This is the tread of a robot's drive wheel. It sits on a plain aluminium rim, 134 mm in diameter and 40 mm wide, and the axle runs 75 mm above the floor. A fixed part stands 2 mm from the rim's inner edge, so the tread must not creep sideways.

- Load: 285 N in normal running, up to 390 N over bumps
- Torque: 14.5 Nm at peak, both ways
- Speed: up to 4 m/s
- Floor: smooth, dry concrete with joints to 3 mm; the wheel also turns on the spot

The tread must grip and must never slip on its rim. Make 1,200 a year.

Grip on concrete and wear from turning on the spot call for a tough elastomer. I chose TPU, moulded straight on to the primed rim.

Bonding avoids any groove or lip in the rim. At peak torque the bond sees 14.5/0.067 = 216 N. Over the whole rim, π × 134 × 40 = 16,800 mm², that averages only 0.013 MPa, but the floor pushes at one spot. If the bond above a contact some 10 mm long and 32 mm wide took it all, it would see 216/320 = 0.7 MPa. A sound bond of TPU to primed aluminium holds several MPa.

The axle height fixes the diameter at 150 mm, which leaves an 8 mm thick tread. I use the rim's full 40 mm width to spread the load. The outer edges are rounded to 4 mm, so they do not dig in or tear when the wheel pivots on the spot. The mould parts round the middle.

The model, in FreeCAD:

```python
"""Tyre. The axle is Z, and z = 0 is the face that the wheel's hub is mounted by: the rim's inner edge lies at z = -29, its outer edge at z = 11."""

import FreeCAD as App
import Part
from FreeCAD import Vector

WHEEL_D, WHEEL_X, TREAD = 150, (190, 230), 8
HUB_FACE = 219

RIM, RIM_Z = WHEEL_D / 2 - TREAD, [x - HUB_FACE for x in WHEEL_X]
width = RIM_Z[1] - RIM_Z[0]
base = Vector(0, 0, RIM_Z[0])

tyre = Part.makeCylinder(WHEEL_D / 2, width, base)
tyre = tyre.makeFillet(4, [e for e in tyre.Edges if isinstance(e.Curve, Part.Circle)])

result = tyre.cut(Part.makeCylinder(RIM, width, base))
Part.show(result)
```
